Under each motor of a spraying drone a housing joins the motor to the arm and shelters its speed controller, 76 x 40 x 16 mm, which must shed heat. From the rotor's axis and the arm's axis: the arm is a 40 mm tube; a lower clamp half, 96 mm long, closes round it with M4 screws at 36 mm along and 27.5 mm across, each way. The motor, above a 2 mm lid, has M4 threads at 15 and 27.5 mm, and its screws come from below. Leads rise from the tube 28 mm outboard, and a 36 x 13 mm lamp faces outward. Thrust is 195 N, torque 9.5 N m; the motor must stay upright. It is rained on, and we build 1,800 a year.

Heat, stiffness and an accurate half bore all point to solid metal, so this is milled from 6061-T6 and anodised clear. The controller lies on a 3 mm floor that passes its heat to the outer walls.

The box is 140 x 64 x 23 mm with 3 mm walls. Its pocket is 20 mm deep, which leaves 4 mm over the controller. The pocket's corners suit an 8 mm cutter.

Below, a waist 47 mm wide grips the tube, with lugs for four tapped M4 holes, 12.5 mm deep. It stops 0.5 mm above the axis so that the clamp can close. The motor screws pass beside the waist and up through solid pillars, so thrust hardly bends the floor.

A 4 mm hole in the floor takes a pin that enters the tube and keeps the motor upright. A 20 mm hole lets the leads in, and a 1.5 mm recess seats the lamp.

The part in build123d (millimetres):

```python
"""Pod housing."""

from build123d import *

CLEAR = {3: 3.4, 4: 4.5, 5: 5.5, 6: 6.6}  # clearance holes
TUBE_D = 40
DOWEL_PRESS = 0.02  # m6 dowels in holes reamed so much under size
POD_IN, POD_OUT, POD_W, POD_LOW, POD_TOP, POD_WALL = -88, 52, 64, 20, 43, 3
CLAMP_L = 96
CLAMP_W = 47
CLAMP_GAP = 1
POD_SCREW_Y = 27.5
CLAMP_SCREWS = [(x, s * POD_SCREW_Y) for x in (-36, 36) for s in (-1, 1)]
MOTOR_SCREWS = [(x, s * POD_SCREW_Y) for x in (-15, 15) for s in (-1, 1)]  # their tips lie under the stator's yoke, inside the coils
LID_SCREWS = [(-80, -24), (-80, 24)]
WIRE_X, WIRE_HOLE, POD_PIN_X, POD_PIN_D = 28, 20, -36, 4
LIGHT_W, LIGHT_H, LIGHT_SEAT, LIGHT_LEAD, LIGHT_HOLE = 36, 13, 1.5, 11, 4
UP = (Align.CENTER, Align.CENTER, Align.MIN)
DOWN = (Align.CENTER, Align.CENTER, Align.MAX)


def corners(sketch, test):
    return [v for v in sketch.vertices() if test(v)]


def pod_outline(inset=0):
    with BuildSketch() as outline:
        with Locations(((POD_IN + POD_OUT) / 2, 0)):
            Rectangle(POD_OUT - POD_IN - 2 * inset, POD_W - 2 * inset)
        chamfer(corners(outline, lambda v: v.X > 0), 10 - inset / 2)
        fillet(outline.vertices(), 6)
    return outline.sketch


def clamp_outline():
    """The waist round the tube, with a lug for each clamp screw."""
    with BuildSketch() as outline:
        RectangleRounded(CLAMP_L, CLAMP_W, 2)
        with Locations(*[(x, 0) for x, y in CLAMP_SCREWS if y > 0]):
            SlotCenterToCenter(2 * POD_SCREW_Y, 9, rotation=90)
        fillet(corners(outline, lambda v: abs(abs(v.Y) - CLAMP_W / 2) < 0.1 and abs(v.X) < CLAMP_L / 2 - 3), 3.2)
    return outline.sketch


POD_FLOOR, CLAMP_THREAD, LID_THREAD = POD_LOW + POD_WALL, 13, 9
LIGHT = Plane((POD_OUT - LIGHT_SEAT, 0, (POD_LOW + POD_TOP) / 2), x_dir=(0, 1, 0), z_dir=(1, 0, 0))


def pod_pocket():
    with BuildSketch() as pocket:
        add(pod_outline(POD_WALL))
        with Locations(*[(x, y * 1.2) for x, y in MOTOR_SCREWS]):
            SlotCenterToCenter(11, 10, rotation=90, mode=Mode.SUBTRACT)
        with Locations(*[(x - 4, y * 1.2) for x, y in LID_SCREWS]):
            RectangleRounded(18, 19, 5, mode=Mode.SUBTRACT)
        offset(amount=-4.2, kind=Kind.ARC)
        offset(amount=4.2, kind=Kind.ARC)  # the cutter's corners
    return pocket.sketch


with BuildPart() as housing:
    with BuildSketch(Plane.XY.offset(POD_LOW)):
        add(pod_outline())
    extrude(amount=POD_TOP - POD_LOW)
    with BuildSketch(Plane.XY.offset(CLAMP_GAP / 2)):
        add(clamp_outline())
    extrude(amount=POD_LOW - CLAMP_GAP / 2)
    with BuildSketch(Plane.XY.offset(POD_FLOOR)):
        add(pod_pocket())
    extrude(amount=POD_TOP, mode=Mode.SUBTRACT)
    with Locations(Rot(0, 90, 0)):
        Cylinder(TUBE_D / 2, CLAMP_L, mode=Mode.SUBTRACT)
    with Locations(*MOTOR_SCREWS):
        Hole(CLEAR[4] / 2)
    with Locations((WIRE_X, 0)):
        Hole(WIRE_HOLE / 2)
    with Locations((POD_PIN_X, 0)):
        Hole((POD_PIN_D - DOWEL_PRESS) / 2)
    with Locations(*CLAMP_SCREWS):
        Cylinder(4 / 2, CLAMP_THREAD, align=UP, mode=Mode.SUBTRACT)
    with Locations(*[(x, y, POD_TOP) for x, y in LID_SCREWS]):
        Cylinder(3 / 2, LID_THREAD, align=DOWN, mode=Mode.SUBTRACT)
    with BuildSketch(LIGHT):
        SlotOverall(LIGHT_W, LIGHT_H)
    extrude(amount=LIGHT_SEAT, mode=Mode.SUBTRACT)
    with Locations(LIGHT.location * Pos(LIGHT_LEAD, 0)):
        Cylinder(LIGHT_HOLE / 2, 4 * POD_WALL, mode=Mode.SUBTRACT)

result = housing.part
```
